Background: the left wall of an outdoor air-conditioner cabinet, through which part of the coil breathes. Positions are x right from the cabinet's middle, y back from its front, z up from the ground, in mm.

- The coil stands 10 inside the wall from y = 87 to 206, then bends away round the rear corner, out to y = 278, and needs air there.
- The front panel laps over the wall to y = 32, inner face at x = -389.2, and steps inward above z = 517. Its M4 screws enter at y = 23, z = 170 and 400.
- The floor pan takes M4 screws at z = 31.5, y = 70 and 240; the coil's end plate at y = 72, z = 120 and 440.
- The top cover's screw enters at y = 145, z = 530.5.
- A plastic guard screws to the rear face (y = 289.2) at x = -362, z = 120 and 440.
- A hand grip screws on at z = 490, y = 93 and 207, and pulls up with 300 N.
- Rain and sun; 200,000 a year.

Everything here is flat work with one corner, so I punch and bend 0.8 mm electrogalvanised DC01 in a progressive die and powder coat it. The zinc slows rust where rain gets at the punched edges and the screws. The wall turns the rear corner and runs on to x = -350, which gives the guard its seat.

For the coil I punch 22 slots of 84 × 30 mm, in two columns of eleven, about 0.055 m² of opening. Webs of 10 and 8 mm keep the wall in one piece. The coil behind stops a hand that reaches in.

Screws that end in this panel need more thread than 0.8 mm of sheet. Their holes are drawn into collars 1 mm high, so an M4 screw holds in 1.8 mm. The two at the grip take 150 N each in shear. Screws that go on into the pan or the coil's plate pass through 5 mm holes.

The upper front corner is cut away, because the front panel steps inward there.

CAD program (CadQuery, mm):

```python
"""Left panel."""

import cadquery as cq

W, H, CORNER = 780, 542, 12
D = 290
T = 0.8
COLLAR_H = 1  # of a drawn screw hole
PAN_Z = 18
TOP_R = 6
JOGGLE_Z = 517
PANEL_TOP = H - TOP_R - 0.5
RETURN, SIDE_FROM = 32, 13  # laps of the panels
SIDE, BACK = W / 2 - T, D - T  # outer faces of the side panels
LOW_Z, HIGH_Z, MID_Z = 31.5, 530.5, (120, 440)  # screw rows
GUARD_X = (-372, 195)
GRIP_Y = 150
GRIP_Z = 476
GRIP_W = 96
GRIP_EAR_Z = 14
COVER_EAR = 9
FIN_PITCH = 1.4
FINS = 85
PACK = FINS * FIN_PITCH
COIL_Y = 267
COIL_R = 61
BEND_Y = COIL_Y - COIL_R
COIL_FRONT = BEND_Y - PACK
PLATE_SCREW = 15
SCREW_L = 10
PILOT = 3.6
CLEAR = 5
REACH = GUARD_X[0] + 22  # end of the rear flange
BEND_R = CORNER - T  # outside of the rear corner


def pair(middle, pitch):
    return middle - pitch / 2, middle + pitch / 2


# Screw places on the side wall (y, z) and on the rear flange (x, z)
SCREWS = {
    "top ends": [(D / 2, HIGH_Z)],
    "returns": [(23, z) for z in (170, 400)],
    "left coil": [(COIL_FRONT - PLATE_SCREW, z) for z in MID_Z],
    "guard left": [(GUARD_X[0] + 10, z) for z in MID_Z],
    "left grip": [(y, GRIP_Z + GRIP_EAR_Z) for y in pair(GRIP_Y, GRIP_W + 2 * COVER_EAR)],
    "left": [(70, LOW_Z), (240, LOW_Z)],
}


def rods(plane, origin, points, d, length):
    """Cylinders that stand on a plane at these points."""
    return cq.Workplane(plane, origin=origin).pushPoints(points).circle(d / 2).extrude(length)


# side wall that turns the rear corner
panel = (
    cq.Workplane("XY", origin=(0, 0, PAN_Z))
    .moveTo(-SIDE, SIDE_FROM)
    .lineTo(-SIDE, BACK - BEND_R)
    .tangentArcPoint((-SIDE + BEND_R, BACK), relative=False)
    .lineTo(REACH, BACK)
    .lineTo(REACH, BACK - T)
    .lineTo(-SIDE + BEND_R, BACK - T)
    .tangentArcPoint((-SIDE + T, BACK - BEND_R), relative=False)
    .lineTo(-SIDE + T, SIDE_FROM)
    .close()
    .extrude(PANEL_TOP - PAN_Z)
)

# notch at the top front corner
notch = cq.Workplane("XY", origin=(-SIDE - 2, 0, JOGGLE_Z - 1)).box(
    4, RETURN + 1, H - JOGGLE_Z + 1, centered=False
)
panel = panel.cut(notch)

# air slots
slots = (
    cq.Workplane("YZ", origin=(-SIDE, 173, 260))
    .rarray(94, 38, 2, 11)
    .rect(84, 30)
    .extrude(T)
    .edges("|X")
    .fillet(6)
)
panel = panel.cut(slots)

# clearance holes
panel = panel.cut(rods("YZ", (-SIDE, 0, 0), SCREWS["left"] + SCREWS["left coil"], CLEAR, SCREW_L))

# drawn holes, each with a collar on the inside
side_points = SCREWS["returns"] + SCREWS["top ends"] + SCREWS["left grip"]
rear_points = SCREWS["guard left"]
panel = (
    panel
    .union(rods("YZ", (-SIDE + T, 0, 0), side_points, PILOT + T, COLLAR_H))
    .union(rods("XZ", (0, BACK - T, 0), rear_points, PILOT + T, COLLAR_H))
    .cut(rods("YZ", (-SIDE, 0, 0), side_points, PILOT, SCREW_L))
    .cut(rods("XZ", (0, BACK, 0), rear_points, PILOT, SCREW_L))
)

result = panel
```
